The lift column of a wafer robot is a U channel standing on a saddle plate. This foot joins the two and holds the lower end of the lift screw.

Datum: x from the web's inner face, y from the middle, z from the saddle.

- Channel: 128 wide inside. Each leg is 6 thick, with countersunk M5 holes at x 14 and 64, z 16.
- Saddle: M8 screws come up at x 20 and 64, y ±30, and enter by 14.
- Lift screw: axis at x 56, y 0, in a 608 bearing (8 × 22 × 7) with its top at z 32. Radial load only.
- A cover strip lies at x 78, with M4 screws at y ±40, z 25.
- Cables rise on the middle line by the web. They need 18 in y and 36 in x to bend upward.

If the robot hits its end stop, allow 500 N m tipping it along y. 40 a year.

The tipping moment calls for a solid block. Across the M8 rows, 60 mm apart, 500 N m is 8.3 kN, or 4.2 kN a screw. At the legs, 128 mm apart, each M5 takes about 2 kN in shear. I mill the block from 6061, 78 × 128 × 32 mm, so it fills the channel and stands on the saddle.

The height gives the M8 screws their full 14 mm of thread in blind holes. The M5 and M4 threads are blind too, so no chips or grease pass through.

The bearing seat is bored from the top, 21.985 across for a light press and 7 deep. A 17 mm hole carries on below: it leaves a shoulder for the outer ring and keeps off the inner one.

For the cables the back has a notch 20 wide and 40 deep, with 7.5 mm corner radii for the cutter. Five millimetres of wall remain between notch and bearing. Black anodising finishes it.

The model, in build123d:

```python
"""Column foot. The brief's datum lies at x = -616, y = 0, z = 788 here."""

from typing import NamedTuple
from build123d import *

SHEET = 1.5
SADDLE_Z = (773, 788)
COLUMN_X = (-626, -536)
COLUMN_WIDE = 140
COLUMN_WEB = 10
COLUMN_LEG = 6
COLUMN_IN_X, COLUMN_IN = (COLUMN_X[0] + COLUMN_WEB, COLUMN_X[1] - 2), COLUMN_WIDE / 2 - COLUMN_LEG
COLUMN_FOOT_Z, BEARING_BLOCK_Z, LIFT_MOTOR_PLATE_Z = (SADDLE_Z[1], 820), (1332, 1352), (1388, 1400)
LIFT_SCREW_AT = -560
ADD, CUT = Mode.ADD, Mode.SUBTRACT
FROM_TOP = (Align.CENTER, Align.CENTER, Align.MAX)
WAYS = {"+X": (1, 0, 0), "-X": (-1, 0, 0), "+Y": (0, 1, 0), "-Y": (0, -1, 0), "+Z": (0, 0, 1), "-Z": (0, 0, -1)}


def mid(span):
    return (span[0] + span[1]) / 2


def size(span):
    return span[1] - span[0]


def about(middle, length):
    return middle - length / 2, middle + length / 2


def grid(us, vs):
    return [(u, v) for u in us for v in vs]


def across(axis, level):
    """The sketch plane square to an axis. Its two coordinates are y, z for X; x, z for Y; x, y for Z."""
    return {"X": Plane.YZ.offset(level), "Y": Plane.XZ.offset(-level), "Z": Plane.XY.offset(level)}[axis]


def seat(point, way="+Z", along=None):
    """A place whose z points the given way, and whose x lies along the other."""
    return Plane(point, WAYS[along or ("+Y" if way[1] == "X" else "+X")], WAYS[way]).location


def push(sketch, axis, span, mode=ADD):
    """Extrudes a flat sketch along an axis, over the span."""
    extrude(across(axis, span[0]) * sketch, amount=size(span), dir=WAYS["+" + axis], mode=mode)


def slab(axis, span, us, vs, corner=0, mode=ADD, at=((0, 0),)):
    """A rectangle with round corners, or a pattern of them, extruded along the axis."""
    with BuildSketch(mode=Mode.PRIVATE) as sketch:
        with Locations(*[(mid(us) + u, mid(vs) + v) for u, v in at]):
            RectangleRounded(size(us), size(vs), corner) if corner else Rectangle(size(us), size(vs))
    push(sketch.sketch, axis, span, mode)


def boss(axis, span, diameter, at=((0, 0),), mode=ADD):
    with BuildSketch(mode=Mode.PRIVATE) as sketch:
        with Locations(*at):
            Circle(diameter / 2)
    push(sketch.sketch, axis, span, mode)


def bore(axis, span, diameter, at=((0, 0),)):
    boss(axis, span, diameter, at, CUT)


PITCH = {2: 0.4, 2.5: 0.45, 3: 0.5, 4: 0.7, 5: 0.8, 6: 1, 8: 1.25, 16: 2}
CLINCH_SHANK = 5.4


class Screws(NamedTuple):
    """A pattern of like screws. grip: what they pass before their thread; sunk: the counterbore; nuts: the sheet that carries clinch nuts."""
    head: str
    d: float
    length: float
    grip: float
    sunk: float
    nuts: float
    places: tuple

    def at(self, *frames):
        return self._replace(places=tuple(frame * place for frame in frames for place in self.places))

    def far(self):
        """The same pattern mirrored in y, for the other leg."""
        planes = [Plane(place) for place in self.places]
        return self._replace(places=tuple(Plane((p.origin.X, -p.origin.Y, p.origin.Z), z_dir=(p.z_dir.X, -p.z_dir.Y, p.z_dir.Z)).location for p in planes))


def screws(head, d, length, way, level, spots, grip, sunk=0, nuts=0):
    """Screws whose heads look the given way and bear at that level."""
    return Screws(head, d, length, grip, sunk, nuts, tuple(seat(across(way[1], level).from_local_coords(spot), way) for spot in spots))


def tap(*patterns, past=3):
    """Tapped holes through a wall, or the holes for its clinch nuts."""
    for s in patterns:
        with Locations(*[place * Pos(0, 0, -s.grip) for place in s.places]):
            Cylinder((CLINCH_SHANK if s.nuts else s.d) / 2, s.length - s.grip + past, align=FROM_TOP, mode=CUT)


def tap_blind(*patterns, past=2, drill=3):
    """Blind tapped holes: the thread runs so many pitches past the screw, and the drill so many more."""
    for s in patterns:
        tap(s, past=past * PITCH[s.d])
        with Locations(*[place * Pos(0, 0, -s.length) for place in s.places]):
            Cylinder(round(s.d - PITCH[s.d], 1) / 2, (past + drill) * PITCH[s.d], align=FROM_TOP, mode=CUT)


BEARINGS = {"608": (8, 22, 7), "688": (8, 16, 5), "6800": (10, 19, 5), "6804": (20, 32, 7)}
SEATS = {number: outside - 0.015 for number, (_, outside, _) in BEARINGS.items()}  # N7
COLUMN_IN_Y, LIFT_SCREW_SPOT = about(0, 2 * COLUMN_IN), [(LIFT_SCREW_AT, 0)]
COLUMN_FOOT_SCREWS = screws("Cap", 8, 20, "-Z", SADDLE_Z[0] + 9, grid((-596, -552), about(0, 60)), 6, 9)
COLUMN_SIDE_SCREWS = [screws("Countersunk", 5, 16, "-Y", -COLUMN_WIDE / 2, grid((-602, -552), [mid(zs)]), COLUMN_LEG) for zs in (COLUMN_FOOT_Z, BEARING_BLOCK_Z, LIFT_MOTOR_PLATE_Z)]
COLUMN_STRIP_SCREWS = screws("Button", 4, 8, "+X", COLUMN_IN_X[1] + SHEET, grid(about(0, 80), (COLUMN_FOOT_Z[1] - 7, mid(BEARING_BLOCK_Z))), SHEET)


def column_bulkhead(level, sides, notch=18):
    """The cables pass the notch in its back."""
    with BuildPart() as piece:
        slab("Z", level, COLUMN_IN_X, COLUMN_IN_Y, 2)
        slab("Z", level, about(COLUMN_IN_X[0], 2 * notch), about(0, 20), 7.5, CUT)
        tap_blind(sides, sides.far())
    return piece.part


top = COLUMN_FOOT_Z[1]
with BuildPart() as piece:
    add(column_bulkhead(COLUMN_FOOT_Z, COLUMN_SIDE_SCREWS[0], 40))
    bore("Z", (top - 7, top), SEATS["608"], LIFT_SCREW_SPOT)
    bore("Z", COLUMN_FOOT_Z, 17, LIFT_SCREW_SPOT)
    tap_blind(COLUMN_FOOT_SCREWS, COLUMN_STRIP_SCREWS)

result = piece.part
```
